Design the small buffer that softens the landing of a returning press-die slide. Four share the blow of 5.7 kg at 0.4 m/s, up to 15 times a minute, among oil and metal dust. Each sits in a plain steel hole, 7 mm in diameter and 5.5 mm deep, and must stay there by itself. Counting from the hole's mouth, the slide's flat steel face should first touch at 2 mm and must not reach the mouth in normal running. No steady force acts on it. That makes 2,000 pieces a year.

Each buffer has to absorb 0.5 × 5.7 × 0.4² / 4 = 0.11 J within 2 mm. I mould it in thermoplastic polyurethane of 90 Shore A, which stands oil; at 2,000 a year a small mould is worth having.

Only the foot grips. It is 7.4 mm across for the 7 mm hole and 2 mm long, with a lead-in to start it. Above the foot the body drops to 6.6 mm and tapers to a 5 mm tip. Rubber hardly changes volume, so a body that filled the hole could give only over the 2 mm outside it. The taper leaves room to bulge, and the whole cone works. I estimate 1.2 mm of travel and 190 N a piece, still to be tested. The total length is 7.5 mm.

The model, in CadQuery:

```python
"""Buffer. Only its foot grips the hole; the cone has room to bulge, and gives over its whole length.

z = 0 is the end of the foot, on the floor of the hole; the hole's mouth is at z = 5.5.
"""

import cadquery as cq

stroke = 50
axis_x = 109
keel_x = (-89, 14)
rear_x = 175
buffer_d = 7
buffer_hole = 5.5
buffer_proud = rear_x - (axis_x + keel_x[1] + stroke)
buffer_press, buffer_lead, buffer_foot, buffer_tip = 0.4, 0.5, 2, 5

r, length = (buffer_d + buffer_press) / 2, buffer_hole + buffer_proud
buffer = (
    cq.Workplane("XZ")
    .polyline([
        (0, 0),
        (r - buffer_lead, 0),
        (r, buffer_lead),
        (r - 0.03, buffer_foot),
        (r - buffer_press, buffer_foot + buffer_press),
        (buffer_tip / 2, length),
        (0, length),
    ])
    .close()
    .revolve(360, (0, 0, 0), (0, 1, 0))
)

result = buffer
```
